This shelf carries a 10 kg wafer pod beside a robot's column. X runs out from the column's face, Y from the shelf's near edge; the plan is 357 x 415, with outer corners rounded 90 (near) and 45.

- Below, a cabinet's roof and back wall support it up to Y = 223; the roof is open from X 22 to 297 and Y 50 to 187, and has M5 threads at X/Y 37/37, 227/37, 37/200 and 312/200. Two M4 screws pass down at 207/199 and 272/199.
- The column has M4 threads at Y 155, 265 and 365, 25 above the shelf's underside.
- Four M6 studs carry the pod's nest, at X 62 and 282, Y 87.5 and 327.5.
- A rim 15.9 wide and 41 high stands on the three outer edges, with M4 threads at 20/8, 237/8, 349/120, 349/345, 267/407 and 20/407.

Half of a 35 m³/h air flow enters the cabinet through it, and cables come up near 57/145. 400 a year.

Nearly half the shelf hangs free beyond the cabinet, so I start there. Two of the four studs stand 104 past the support and carry 49 N of pod between them. That is 5.1 N m across 357 of width, and 4.76 mm plate sees about 4 MPa, even without the rim's help. The same thickness takes the M6 threads.

The plate is 5052-H32, which folds well: a flange is turned up against the column, with an inner radius of 7.2, 1.5 times the thickness. Three screws through it hold the shelf's inner edge. Reliefs 5 wide separate the flange from the floor beside it.

Seven slots of 120 x 10 let in the air at about 0.6 m/s, and the cables have a 40 mm hole. The rim's screws come from below and are countersunk, so the underside stays flat on the roof. The laser cuts the outline and all the holes in one go, before countersinking, folding, tapping and powder coating.

CAD program (CadQuery, mm):

```python
"""Shelf. The floor under the rim, with a flange folded up against the column.

Drawn from the robot's middle, with z up: the brief's X is -143 - x, its Y is y + 335, and the underside lies at z = 847.
"""

import cadquery as cq

SHEET = 1.9
PLATE_5 = 4.76
CLEARANCE = {4: 4.5, 5: 5.5}

TAB_HOLE = 16
BODY_X = 500
BODY_Y = 335
CABINET_R = 90
DECK_R = 45
SHELF_Z, SHELF_Y, SHELF_FLOOR, SHELF_RIM, SHELF_WALL = 847, 80, PLATE_5, 41.275, 15.875
SHELF_RIM_Z = SHELF_Z + SHELF_FLOOR
SHELF_TOP = SHELF_RIM_Z + SHELF_RIM
COLUMN_X = 143
MID_RAIL_Z = 872
ROOF_SCREWS = [(-370, -298), (-180, -298), (-455, -135), (-180, -135)]
SHELF_SCREWS = [(y, MID_RAIL_Z) for y in (-180, -70, 30)]
NEST_X = -315
DAMPERS = (220, 240)
RACK_Y = 150
RACK_HEAD_SCREWS = [(-x, TAB_HOLE - RACK_Y - SHEET) for x in (350, 415)]
SHELF_HOLE = (-200, -190)
AIR_INLETS, AIR_INLET = [(NEST_X + 24 * k, -216) for k in range(-3, 4)], (120, 10)


def shelf_rim_screws():
    x, near, far = SHELF_WALL / 2 - BODY_X, SHELF_WALL / 2 - BODY_Y, SHELF_Y - SHELF_WALL / 2
    return [(-163, near), (-380, near), (x, -215), (x, 10), (-410, far), (-163, far)]


near, far, root = SHELF_WALL + 5 - BODY_Y, SHELF_Y - SHELF_WALL - 5, -COLUMN_X - 13
edge = -COLUMN_X - 0.3
bend = 12

# The floor, notched where the flange folds up
floor = (
    cq.Workplane("XY", origin=(0, 0, SHELF_Z))
    .polyline([
        (-BODY_X, -BODY_Y),
        (edge, -BODY_Y),
        (edge, near - 5),
        (root, near - 5),
        (root, far + 5),
        (edge, far + 5),
        (edge, SHELF_Y),
        (-BODY_X, SHELF_Y),
    ])
    .close()
    .extrude(SHELF_FLOOR)
    .edges("<X and <Y").fillet(CABINET_R)
    .edges("<X and >Y").fillet(DECK_R)
)

# The flange, with its bend
flange = (
    cq.Workplane("XZ", origin=(0, far, 0))
    .moveTo(root, SHELF_Z)
    .lineTo(-COLUMN_X - bend, SHELF_Z)
    .tangentArcPoint((-COLUMN_X, SHELF_Z + bend), relative=False)
    .lineTo(-COLUMN_X, SHELF_TOP)
    .lineTo(-COLUMN_X - SHELF_FLOOR, SHELF_TOP)
    .lineTo(-COLUMN_X - SHELF_FLOOR, SHELF_Z + bend)
    .tangentArcPoint((-COLUMN_X - bend, SHELF_RIM_Z), relative=False)
    .lineTo(root, SHELF_RIM_Z)
    .close()
    .extrude(far - near)
)

shelf = floor.union(flange)

# Openings and holes in the floor
shelf = (
    shelf.copyWorkplane(cq.Workplane("XY", origin=(0, 0, SHELF_RIM_Z)))
    .pushPoints([SHELF_HOLE]).hole(40)
    .pushPoints(AIR_INLETS).slot2D(*AIR_INLET, 90).cutBlind(-SHELF_FLOOR)
    .pushPoints(ROOF_SCREWS).hole(CLEARANCE[5])
    .pushPoints(RACK_HEAD_SCREWS).hole(CLEARANCE[4])
    .center(NEST_X, (SHELF_Y - BODY_Y) / 2)
    .rarray(*DAMPERS, 2, 2).hole(6)
)

# Clearance holes with the countersink of ISO 10642, from below
underside = cq.Plane(origin=(0, 0, SHELF_Z), xDir=(1, 0, 0), normal=(0, 0, -1))
shelf = (
    shelf.copyWorkplane(cq.Workplane(underside))
    .pushPoints([(x, -y) for x, y in shelf_rim_screws()])
    .cskHole(CLEARANCE[4], 2 * 1.12 * 4, 90)
)

# Screws through the flange into the column
shelf = (
    shelf.copyWorkplane(cq.Workplane("YZ", origin=(-COLUMN_X, 0, 0)))
    .pushPoints(SHELF_SCREWS)
    .hole(CLEARANCE[4], SHELF_FLOOR)
)

result = shelf
```
